A drone's fuel tank hangs on a tray from two spruce strips, 12 wide and 20 high, that run along the fuselage. Four M4 screws come up through 4.5 mm holes in the strips, and each needs a thread on top, where no spanner reaches once the shell is closed.

The screw's axis is 5.3 from the strip's inner edge and 6.7 from the outer edge, beside which the shell rises. The screw's end stands 5 above the strip. When the parachute opens, each screw pulls down with up to 340 N, and the spruce should see no more than 2.5 MPa across its grain. With four per aircraft, 1,200 are needed a year.

The piece is a nut that must also spread its load on soft wood. A plain hexagon nut, 7 across flats, would cover only about 27 mm² round the 4.5 hole and press 13 MPa. I make a small plate instead, laser-cut from 6061-T6 and then tapped M4.

It is 10 wide, so with the screw in its middle it stays inside the strip on both sides. Its 22 along the grain leaves about 200 mm² round the hole, and 340 / 200 = 1.7 MPa.

At 4 thick it gives the screw a full diameter of thread, and the screw's end still comes right through. The corners have a radius of 2. The back is flat, so the plate can be bonded down before the fuselage is closed and the screws driven from below.

The model, in build123d:

```python
"""Tank nut plate. It lies on top of a longeron, so that the tank hangs from there."""

from build123d import *

TANK_NUT_PLATE = (10, 22)
NUT_PLATE_T = 4
SUB = Mode.SUBTRACT


def holes(d, *centres):
    with Locations(*centres):
        Circle(d / 2, mode=SUB)


def plate(outline, thickness):
    """A flat piece, its middle plane at z = 0."""
    with BuildPart() as flat:
        extrude(outline, amount=thickness / 2, both=True)
    return flat.part


with BuildSketch() as outline:
    RectangleRounded(*TANK_NUT_PLATE, 2)
    holes(4, (0, 0))

result = plate(outline.sketch, NUT_PLATE_T)
```
